A prosthetic hand plugs into the forearm's wrist and locks there with a ring of 2.6 mm balls. We need the ring they lock into. The hand's spigot enters a 35 mm bore; when locked, the balls' outermost points lie on a 36.2 mm circle, 3.8 mm inside the wrist face. These sizes of the hand are estimates.

The ring sits in an aluminium 6061-T6 drum with a 39 mm seat, whose wall is 1.5 mm thick at its thinnest and whose shoulder is 6 mm inside the wrist face and flat from 38.4 mm diameter outward. A retaining lip, with a 36 mm opening, ends 1.5 mm inside the face. The joint must take a 223 N pull outward as well as the hand's weight, and the balls roll in the ring whenever the wrist turns. Expect sweat and rain, and air up to 45 °C. Forty a year.

Balls press on small spots and roll there, in sweat, so the ring must be both hard and stainless: 420, turned with grinding stock, hardened, then ground outside and in the groove.

The groove has a radius of 1.35 mm, hardly more than the balls' 1.3 mm, and is 0.6 mm deep, which spreads the contact and leaves 1.4 mm of steel behind it. Between groove and front chamfer stands a land 0.78 mm wide. The 223 N pull shears it at only 223 / (π × 35.1 × 0.78) = 2.6 MPa.

A groove of the balls' own radius about the same centre would leave them no room to roll: its bottom would lie on their own 36.2 mm circle, and the press fit closes it by up to 0.08 mm. The radius of 1.35 mm puts the bottom on a 36.3 mm circle, so at least 0.02 mm stays free. The press fit closes the bore too: one of 35 mm could shrink to 34.92 mm, and the hand's spigot might then not enter. So the bore is made 35.1 mm, which leaves at least 35.02 mm once the ring is pressed in. The hand's sizes are estimates, so measure a hand's spigot and locked balls first.

The ring is 4.4 mm long and ends 0.1 mm short of the lip, so the lip doesn't clamp it but catches it under pull. A press fit of 0.08 mm stops it creeping. Even if the drum took all of that stretch, it would see 0.08 / 39 × 69,000 = 142 MPa, about half its yield. A chamfer of 0.3 mm leads in the hand. On the outside of the ring's inner end that would be too much: its flat would end at 39.08 - 0.6 = 38.48 mm diameter, so only 0.04 mm of it would bear on the drum's shoulder. The chamfer there is 0.1 mm, which gives 0.24 mm, or 0.2 mm if the press fit closes the ring by its full 0.08 mm. It still leads the ring in, as that end measures 39.08 - 0.2 = 38.88 mm and the seat 39 mm. So small a chamfer needs a sharp corner in the seat: the drum's designer is asked for a radius of at most 0.1 mm there.

The part in OpenSCAD (millimetres):

```openscad
// Ball race.

$fn = 192;

LOCK_LIP = 1.5;
SLIP = 0.1;

// takes the ball ring of a quick-disconnect hand; sizes estimated
RACE_D = 39;
RACE_BORE = 35.1;
RACE_Z = LOCK_LIP + SLIP;
RACE_END = 6;
RACE_BALL = 2.6;
RACE_GROOVE = 0.6;
RACE_PRESS = 0.08;  // may close bore and groove by as much, so both are made larger
GROOVE_R = RACE_BALL / 2 + 0.05;  // leaves the balls room to roll

EDGE = 0.3;
// The outside's inner end has the smaller chamfer, so that it bears on the drum's shoulder
INNER_EDGE = 0.1;

BALLS_Z = (RACE_Z + RACE_END) / 2;

module half_section() {
    r = (RACE_D + RACE_PRESS) / 2;
    bore_r = RACE_BORE / 2;
    polygon([
        [r - EDGE, RACE_Z],
        [r, RACE_Z + EDGE],
        [r, RACE_END - INNER_EDGE],
        [r - INNER_EDGE, RACE_END],
        [bore_r + EDGE, RACE_END],
        [bore_r, RACE_END - EDGE],
        [bore_r, RACE_Z + EDGE],
        [bore_r + EDGE, RACE_Z]
    ]);
}

rotate_extrude()
    difference() {
        half_section();
        translate([RACE_BORE / 2 + RACE_GROOVE - GROOVE_R, BALLS_Z])
            circle(GROOVE_R);
    }
```
